Roof of a toy car that swings up 90 degrees to become a robot's back; a strip in the bonnet, part of this piece, becomes the back of its head. Measure from the car's middle (x), the door seam (y, rearward positive) and the floor (z).

- Outer skin: meets the rear roof at the seam, crown z 64.5, rails x ±26.3 at z 60.3.
- Rear roof: has a notch, x ±15.5 to y 17.4 at z 61.5 and opening upward from there by 8 degrees, to be filled.
- Bonnet opening: x ±10.8 to y -88.5.
- Frame below: two posts at x ±13, y -15.6, tops at z 60.2. Light-bar bosses press from above at z 63.3; 2.2 screws pass through.
- Lamp leads at x ±12, y -8.5.
- Nose hinge: 2 mm pin at y -60, z 40, between frame ears (to x 8.4) and nose arms (from x 11.2).
- Face: two 2.36 pegs, 2.8 long, at x ±6.2, y -78.5, on z 40.
- Windows glazed from inside.
- 30 N across the head's tip.
- 200,000 a year.

I make roof, pillars, mirrors and bonnet strip one ABS moulding, so that the head is as stiff as the roof it grows from. The shell is 1.5 mm thick, and grows to about 2 mm below the side windows.

The strip is a channel 20.6 mm wide and 7.3 mm deep, with a 2 mm top and 1.4 mm sides. Bent at the nose hinge by 30 N at its tip, it sees 30 x 27 / 36 mm³ = 22 MPa, about half of what ABS takes. Two 1.4 mm ears under it hold the hinge pin in 1.97 mm bores, in the gap between frame ears and nose arms.

But the strip can turn on that pin, so the roof must hold it, and the channel's sides end at y -49.5. From there only a neck of skin, 20.2 mm wide, leads on. With the roof held by its screws, 44.4 mm behind the pin, this neck takes 30 x 27 x 33.9 / 44.4 = 618 Nmm. At the shell's 1.5 mm that would be 618 / 7.6 mm³ = 82 MPa, nearly twice what ABS takes. The band under the windscreen, about 5 mm wide, would be worse off: half of that moment twists it on each side, and 309 / 3 mm³ = 103 MPa in shear, where ABS takes about 25. So I make the neck and this band 4 mm thick, built up on the outside as far as the pillars; the neck then sees 618 / 54 mm³ = 11 MPa. The band sees 309 / 17.7 mm³ = 17 MPa in shear and, from 9.1 N over the 18 mm to each pillar, 164 / 13.3 mm³ = 12 MPa in bending. Together that is like a pull of 33 MPa, three quarters of what ABS takes. On the outside the added skin leaves the glazing its room, and the nose's rear edge swings up and forward, away from it. It needs about half a minute to cool, which sets the moulding cycle, and it may sink slightly.

Behind the seam a tab, 30 mm wide, fills the rear roof's notch with 0.5 mm at the sides and 1.2 mm at its end, which open to about 0.8 and 1.5 mm at the outer surface. Round pads, 3.1 mm thick, take the clamping between posts and light bar. Sockets of 2.5 mm place the face, and cement round its pegs, 0.07 mm a side, holds it.

The roof lies in the cavity. Side windows, mirrors and hinge bores can't draw upward, so each side has a slide.

The model, in CadQuery:

```python
"""Cabin. Roof, pillars and mirrors, with the roof tab behind and the bonnet panel, the back of the head, in front."""

import math
import cadquery as cq

WALL = 1.5
DRAFT, RIB_DRAFT = 1, 0.6  # degrees, on walls and on ribs and bosses
GAP = 0.3  # between panels
PIN_D = 2  # hinge pins and shafts
KNURL_GRIP = 0.03  # a pressed bore lies this much under the plain wire, and the knurl bites deeper
PRESS_D = PIN_D - KNURL_GRIP
PEG_D = 2.5  # socket for a moulded peg
CLEAR_D = 2.4
HULL = [  # y, half width at the shoulder, half width and height of the belt edge, crown
    (-112, 37, 32.3, 40, 42.6), (-95, 38, 33.5, 41.8, 44.2), (-78, 38.6, 34.3, 43.2, 45.4), (-60, 39.2, 35, 44.2, 46.5),
    (-40, 39.5, 35.2, 44.5, 47.2), (-20, 39.5, 35.3, 44.5, 47.5), (0, 39.5, 35.3, 44.6, 47.8), (22, 39.5, 35.2, 45.4, 48.5),
    (44, 39.2, 34.5, 46.2, 49.2), (64, 38, 33.2, 46.3, 49), (85, 35.5, 31, 45.5, 47.5)]
CANOPY = [  # y, half width at its foot, half width and height of the roof rail, crown
    (-50, 31, 29.6, 42, 45), (-40, 34, 30.2, 47, 51.5), (-30, 35.2, 28.8, 53, 57.5), (-20, 35.7, 27.2, 58, 62.3),
    (-10, 36, 26.4, 60, 64.2), (0, 36, 26.3, 60.3, 64.5), (12, 36, 26.1, 60, 64.3), (23, 35.5, 25.6, 58.6, 63.4),
    (34, 34.3, 24.9, 55.7, 60.3), (46, 32.3, 24.2, 51.9, 56), (58, 29.8, 23.4, 48, 51.6), (71, 26.5, 22.5, 43.5, 46.8)]
CREASE_Z = 19.5
SHOULDER_Z = 32
BELT_Z = 43.2
CANOPY_FOOT_Z = 40
TAB_HALF = 15
TAB_END = 16.2
COWL = [(0, -48), (18, -46.8), (34.6, -42.5)]
COWL_BAR_HALF, COWL_BAR_BACK = 30, -37  # the thick skin under the windscreen, as far as the pillars
COWL_BAR_RISE = (-0.6, 2.6)  # y and z; with the wall this makes 4 mm, on the bonnet and on the windscreen's slope
PANEL_HALF, PANEL_END, PANEL_ROOT = 10.3, -87, -49.5  # bonnet panel, the back of the head
PANEL_FOOT, PANEL_TOP = 40, 47.3
WIPER_NOTCH = [(10, -42.8), (10.2, -41.3), (13, -41.1), (13.2, -42.5)]
WINDSCREEN = [(0, -43.5), *WIPER_NOTCH, (16, -42.3), (28.3, -38, 1.5), (24, -20.5, 1.5), (12, -22), (0, -22.4)]
SIDE_WINDOW = [(-3, 47.3), (-3, 57.6), (-12, 57, 10), (-21, 54.6, 3), (-25.5, 47.3, 0.6)]
MIRROR_Y, MIRROR = -29, [(29, -4, 2.1, 45.4, 49.7), (40.5, -0.3, 1.8, 46.3, 49.2)]  # x, front, back, bottom, top
ROOF_SCREW, ROOF_PAD = (13, -15.6), (60.2, 63.3)
ROOF_LED = (12, -8.5)
NOSE_HINGE = (-60, 40)
FACE_PEG = (6.2, -78.5)


def outline(workplane, points):
    """A polygon on a workplane. A third number in a point is that corner's own radius."""
    plane = workplane.plane
    wire = cq.Wire.makePolygon([plane.toWorldCoords(p[:2]) for p in points], close=True)
    for p in points:
        if len(p) > 2:
            corner = plane.toWorldCoords(p[:2])
            vertex = min(wire.Vertices(), key=lambda v: (v.Center() - corner).Length)
            wire = wire.fillet2D(p[2], [vertex])
    return workplane.add(wire).toPending()


def whole(half):
    """The points of a half outline that starts and ends on the middle, and those of its other half."""
    points = [*half, *[(-p[0], *p[1:]) for p in half[::-1] if p[0]]]
    return [b for a, b, c in zip([points[-1], *points], points, [*points[1:], points[0]]) if b[0] or a[1] != b[1] or c[1] != b[1]]


def flip(points):
    return [(-p[0], *p[1:]) for p in points]


def pair(*points):
    return [*points, *flip(points)]


def level(z):
    return cq.Workplane("XY", origin=(0, 0, z))


def hull_section(y, half, belt_x, belt_z, crown, wall):
    """Sill, crease, shoulder, belt and deck. Inside, the flanks run straight so that the core draws."""
    belt = (belt_x - 0.7 * wall, belt_z - 0.9 * wall)
    if wall:
        flank = [(half - 1.55 * wall, 3), (half - 1.75 * wall, SHOULDER_Z + 1)]
    else:
        flank = [(half - 0.5, 5), (half - 0.4, CREASE_Z), (half - 1, CREASE_Z + 2), (half, SHOULDER_Z)]
    bulge = (flank[-1][0] * 0.62 + belt[0] * 0.38, flank[-1][1] * 0.42 + belt[1] * 0.58)
    deck = [belt, (belt[0] * 0.6, belt[1] * 0.27 + (crown - wall) * 0.73), (0, crown - wall)]
    start, *rest = [*flip(flank)[::-1], *flank]
    section = cq.Workplane("XZ", origin=(0, y, 0)).moveTo(*start)
    for point in rest:
        section = section.lineTo(*point)
    return (
        section.threePointArc(bulge, belt)
        .spline([*deck[1:], *flip(deck[:2])[::-1]], includeCurrent=True)
        .threePointArc(*flip([bulge, flank[-1]]))
        .close()
        .val()
    )


def hull(wall=0):
    return cq.Workplane(obj=cq.Solid.makeLoft([hull_section(*row, wall) for row in HULL]))


def canopy_section(y, foot, rail_x, rail_z, crown, wall, slope):
    drop = wall * math.hypot(1, slope)
    rail = (rail_x - 0.75 * wall, rail_z - 0.75 * drop)
    foot = (foot - 1.12 * wall, CANOPY_FOOT_Z - 1.4 * wall)
    roof = [rail, (rail[0] * 0.82, rail[1] * 0.5 + (crown - drop) * 0.5), (rail[0] * 0.45, rail[1] * 0.11 + (crown - drop) * 0.89)]
    return (
        cq.Workplane("XZ", origin=(0, y, 0))
        .moveTo(-rail[0], rail[1])
        .lineTo(-foot[0], foot[1])
        .lineTo(*foot)
        .lineTo(*rail)
        .spline([*roof[1:], (0, crown - drop), *flip(roof)[::-1]], includeCurrent=True)
        .close()
        .val()
    )


def canopy(wall=0):
    slopes = [(b[4] - a[4]) / (b[0] - a[0]) for a, b in zip([CANOPY[0], *CANOPY], [*CANOPY[1:], CANOPY[-1]])]
    sections = [canopy_section(*row, wall, slope) for row, slope in zip(CANOPY, slopes)]
    return cq.Workplane(obj=cq.Solid.makeLoft(sections))


def skin(wall=0):
    """The whole car before its ends are shaped; with a wall, the room inside."""
    return hull(wall).union(canopy(wall))


def cabin_plan():
    """The roof within its seams."""
    cowl = [(PANEL_HALF - 0.2, COWL[0][1] + 0.7), *COWL[1:]]
    return whole([(0, PANEL_ROOT - 1), (cowl[0][0], PANEL_ROOT - 1), *cowl, (COWL[-1][0], -GAP), (TAB_HALF, -GAP), (TAB_HALF, TAB_END), (0, TAB_END)])


inside = PANEL_HALF - 1.4

mirror_sections = [
    outline(
        cq.Workplane("YZ", origin=(x, 0, 0)),
        [(MIRROR_Y + y0, z0, 0.8), (MIRROR_Y + y1, z0, 0.8), (MIRROR_Y + y1, z1, 0.8), (MIRROR_Y + y0, z1, 0.8)],
    ).val()
    for x, y0, y1, z0, z1 in MIRROR
]
wing_mirror = cq.Workplane(obj=cq.Solid.makeLoft(mirror_sections, True)).cut(canopy(WALL - 0.3))

car = skin()
# holds the head against turning on its pin
cowl_bar = (
    level(BELT_Z)
    .center(0, (PANEL_ROOT - 2 + COWL_BAR_BACK) / 2)
    .rect(2 * COWL_BAR_HALF, COWL_BAR_BACK - PANEL_ROOT + 2)
    .extrude(60 - BELT_Z)
    .intersect(car.translate((0, *COWL_BAR_RISE)))
)
cabin = (
    car.union(cowl_bar)
    .cut(skin(WALL))
    .intersect(outline(level(BELT_Z + GAP), cabin_plan()).extrude(70 - BELT_Z - GAP))
)

# bonnet panel
panel = outline(
    level(PANEL_FOOT),
    whole([(0, PANEL_END), (PANEL_HALF, PANEL_END, 0.8), (PANEL_HALF, PANEL_ROOT), (0, PANEL_ROOT)]),
).extrude(PANEL_TOP - PANEL_FOOT, taper=DRAFT)
panel_room = (
    level(PANEL_FOOT)
    .center(0, (PANEL_END + 1.4 + PANEL_ROOT + 1) / 2)
    .rect(2 * inside, PANEL_ROOT + 1 - PANEL_END - 1.4)
    .extrude(PANEL_TOP - 2 - PANEL_FOOT, taper=DRAFT)
)
hinge_ear = (
    level(PANEL_FOOT)
    .center((inside + PANEL_HALF) / 2, NOSE_HINGE[0])
    .rect(PANEL_HALF - inside, 20)
    .extrude(-3, taper=RIB_DRAFT)
    .intersect(
        cq.Workplane("YZ", origin=(inside - 1, 0, 0))
        .center(*NOSE_HINGE)
        .circle(5.4 / 2)
        .extrude(PANEL_HALF - inside + 2)
    )
)
cabin = cabin.union(panel).cut(panel_room).union(hinge_ear.mirror("YZ", union=True))

# sockets for the face
peg_x, peg_y = FACE_PEG
socket = (
    level(PANEL_TOP - 1)
    .moveTo(peg_x, peg_y - 2.3)
    .lineTo(inside + 0.5, peg_y - 2.3)
    .lineTo(inside + 0.5, peg_y + 2.3)
    .lineTo(peg_x, peg_y + 2.3)
    .threePointArc((peg_x - 2.3, peg_y), (peg_x, peg_y - 2.3))
    .close()
    .extrude(PANEL_FOOT - PANEL_TOP + 1, taper=DRAFT)
)
cabin = (
    cabin.union(socket.mirror("YZ", union=True))
    .cut(level(PANEL_FOOT).pushPoints(pair(FACE_PEG)).circle(PEG_D / 2).extrude(3))
    .cut(level(PANEL_FOOT + 3).pushPoints(pair(FACE_PEG)).circle(PEG_D / 2).extrude(PANEL_TOP - 2 - PANEL_FOOT - 3, taper=3))
    .cut(cq.Workplane("YZ").center(*NOSE_HINGE).circle(PRESS_D / 2).extrude(12, both=True))
)

cabin = cabin.union(wing_mirror).union(wing_mirror.mirror("YZ"))

# lip along the roof seam
lip = (
    level(64)
    .pushPoints(pair(((TAB_HALF + 35) / 2, -1.25)))
    .rect(35 - TAB_HALF, 1.7)
    .extrude(BELT_Z + GAP - 64, taper=RIB_DRAFT)
    .intersect(canopy(0.5))
    .cut(canopy(WALL + 1.6))
)
cabin = cabin.union(lip)

# windows
side_window = outline(cq.Workplane("YZ", origin=(24.2, 0, 0)), SIDE_WINDOW).extrude(45 - 24.2)
windscreen = outline(level(44), whole(WINDSCREEN)).extrude(70 - 44)
cabin = cabin.cut(side_window).cut(side_window.mirror("YZ")).cut(windscreen)

# roof screws and lights
cabin = (
    cabin.union(level(ROOF_PAD[0]).pushPoints(pair(ROOF_SCREW)).circle(5.2 / 2).extrude(ROOF_PAD[1] - ROOF_PAD[0]))
    .cut(level(55).pushPoints(pair(ROOF_SCREW)).circle(CLEAR_D / 2).extrude(15))
    .cut(level(55).pushPoints(pair(ROOF_LED)).circle(4.4 / 2).extrude(15))
)

result = cabin
```
